The inner end of a mower's cutter bar slides over the ground on this shoe. It sets the stubble height, parts the grass and shields a hydraulic motor.

Heights are from the crank's axis, and distances forward from the bar's rear edge. The knives cut 124 mm below the axis. At the lowest setting the sole must be 50 mm below the cut; two higher settings drop the shoe by 35 and 70 mm. Nuts under the bar reach 157 mm below the axis. The motor lies on the axis, is 96 mm high and 134 mm wide, and ends 437 mm forward.

Three 10 mm carriers are welded inside. One runs fore and aft, 135 mm outboard of the axis; one runs inboard, 125 mm forward; the third, 36 mm wide, stands across the first one's rear end, against the bar's rear edge. Guides start 236 mm outboard.

Allow 1.3 kN on the sole, twice that on bumps. The shoe is dragged forwards, backwards and also inboard, over stones and wet soil. 20 a year.

One strip of 5 mm S355 forms sole, chin and nose, so no weld faces the ground. It is laser-cut; the two long curves are rolled and the rest is folded.

The sole's underside is 174 mm below the axis, 50 mm under the cut, and its inside is 12 mm below the nuts. It is 198 mm wide and flat for about 235 mm, so 1.3 kN press with some 28 kPa.

Forward of that the chin rises at 34 degrees, with a 200 mm radius that lets it ride over bumps. It steepens into a nose that ends 528 mm forward and 182 mm above the axis, in front of the motor. The nose reaches 70 mm inboard, because the motor reaches 67 mm: an edge that tapered to 12 mm level with the axis would leave 55 mm of the motor bare. It is this wide from the curve below the motor up to 120 mm above the axis, so that it also covers the motor, whose top is 48 mm above the axis, when the shoe hangs 70 mm lower. The heel turns up over its last 35 mm, for reversing.

Along the inboard edge, two flaps turn up by 30 degrees, so that the shoe climbs over the ground when the bar is drawn inboard. The sole's flap runs back to the heel's bend: if it ended 110 mm sooner, 112 mm of the flat edge would stand square behind it and could dig in. It clears the nuts by some 3 mm.

CAD program (build123d, mm):

```python
"""Shoe, at its lowest setting. u (x) points inboard and w (z) up, both from the crank's axis; y points to the rear, and the bar's rear edge lies at y = -310."""

import math
from build123d import *

SHOE_T = 5
SHOE_U = (-176, 22)
SHOE_LINE = [(-838, 182), (-822, 52, 30), (-755, -62, 100), (-590, -174, 200), (-285, -174, 30), (-250, -163)]  # (y, w, radius)
SHOE_NECK, SHOE_NOSE = 70, -30  # the inner edge, in front of the motor and at the top of the nose
FLAP_ANGLE, FLAP_R, SHOE_FLAPS = 30, 30, {2: (28, 124, 40), 3: (66, 298, 76)}  # on these faces of the shoe: from, to, and width
CUT = Mode.SUBTRACT
X = Vector(1, 0, 0)
Z = Vector(0, 0, 1)


def polar(radius, degrees, about=(0, 0)):
    return about[0] + radius * math.cos(math.radians(degrees)), about[1] + radius * math.sin(math.radians(degrees))


def less(point, origin):
    """A point as seen from an origin; a radius after its coordinates is kept."""
    return point[0] - origin[0], point[1] - origin[1], *point[2:]


def closed_face(arcs):
    """The face inside arcs (start, middle or None, end) that straight lines connect."""
    edges = []
    for (start, middle, end), following in zip(arcs, arcs[1:] + arcs[:1]):
        if middle is not None:
            edges.append(Edge.make_three_point_arc(start, middle, end))
        if (following[0] - end).length > 1e-6:
            edges.append(Edge.make_line(end, following[0]))
    face = Face(Wire(edges))
    return face if face.normal_at().Z > 0 else -face


def outline(*corners, about=(0, 0)):
    """A face from its corners, (x, y) or (x, y, radius)."""
    points, arcs = [Vector(*less(c, about)[:2]) for c in corners], []
    for k, (corner, p) in enumerate(zip(corners, points)):
        if len(corner) < 3 or not corner[2]:
            arcs.append((p, None, p))
            continue
        a, b = (points[k - 1] - p).normalized(), (points[(k + 1) % len(points)] - p).normalized()
        half, r = math.acos(a.dot(b)) / 2, corner[2]
        arcs.append((p + a * (r / math.tan(half)), p + (a + b).normalized() * (r / math.sin(half) - r), p + b * (r / math.tan(half))))
    return closed_face(arcs)


def strip(t, r, *line):
    """The section of a folded sheet: t thick to the left of the line, with the inner radius r, or that which a corner names."""
    points = [Vector(*p[:2]) for p in line]
    lefts = [Z.cross((b - a).normalized()) for a, b in zip(points, points[1:])]
    near, far = [], []
    for corner, p, a, b in zip(line, points, lefts[:1] + lefts, lefts + lefts[-1:]):
        q, turn, inner = p + (a + b) * (t / (1 + a.dot(b))), a.cross(b).Z, (*corner, r)[2]
        near.append((p.X, p.Y, (inner + t * (turn > 0)) * (abs(turn) > 1e-9)))
        far.append((q.X, q.Y, (inner + t * (turn < 0)) * (abs(turn) > 1e-9)))
    return outline(*near, *far[::-1])


def oblong(x0, x1, y0, y1, r=0):
    return outline((x0, y0, r), (x1, y0, r), (x1, y1, r), (x0, y1, r))


def facing(origin, way, x=X):
    return Plane(origin, x_dir=x, z_dir=way)


def shoe_face(k):
    """The plane of a face of the shoe, from its front corner: y points to the heel, and z into the shoe."""
    (y0, w0, *_), (y1, w1, *_) = SHOE_LINE[k:k + 2]
    return facing((0, y0, w0), (0, w0 - w1, y1 - y0))


FLAP_U = SHOE_U[1] + 10

(u0, u1), (nose_l, chin_l, heel_l) = SHOE_U, [math.dist(SHOE_LINE[k][:2], SHOE_LINE[k + 1][:2]) for k in (0, 1, 4)]
with BuildPart() as shoe:
    extrude(Plane.YZ.offset(u0) * strip(SHOE_T, 0, *SHOE_LINE), SHOE_NECK - u0)
    foot = chin_l - 15  # the wide part ends just inside the curve, below the motor; from there on the sheet is as wide as the sole
    extrude(shoe_face(1) * outline((u1, foot, 15), (SHOE_NECK, foot, 15), (SHOE_NECK, foot - 30), (SHOE_NECK + 5, foot - 30), (SHOE_NECK + 5, 600), (u1, 600)), 500, both=True, mode=CUT)
    extrude(shoe_face(0) * (oblong(u0 - 5, SHOE_NECK + 5, -5, nose_l - 9) - outline((u0, 0, 48), (SHOE_NOSE, 0, 42), (SHOE_NECK, 40, 30), (SHOE_NECK, 200), (u0, 200))), 10, both=True, mode=CUT)
    extrude(shoe_face(4) * (oblong(u0 - 5, u1 + 5, 8, 60) - oblong(u0, u1, -60, heel_l, 26)), 10, both=True, mode=CUT)
    for k, (start, end, width) in SHOE_FLAPS.items():  # they turn up along the inner edge
        across = facing(shoe_face(k).from_local_coords((0, end, 0)), -shoe_face(k).y_dir)
        flap = across * Location((FLAP_U, 0, 0), FLAP_ANGLE) * Plane.XZ.location
        extrude(across * strip(SHOE_T, FLAP_R, (u1, 0), (FLAP_U, 0), polar(width, FLAP_ANGLE, (FLAP_U, 0))), end - start)
        extrude(flap * (oblong(11, width + 5, -5, end - start + 5) - oblong(-60, width, 0, end - start, 0.7 * (width - 12))), 6, both=True, mode=CUT)

result = shoe.part
```
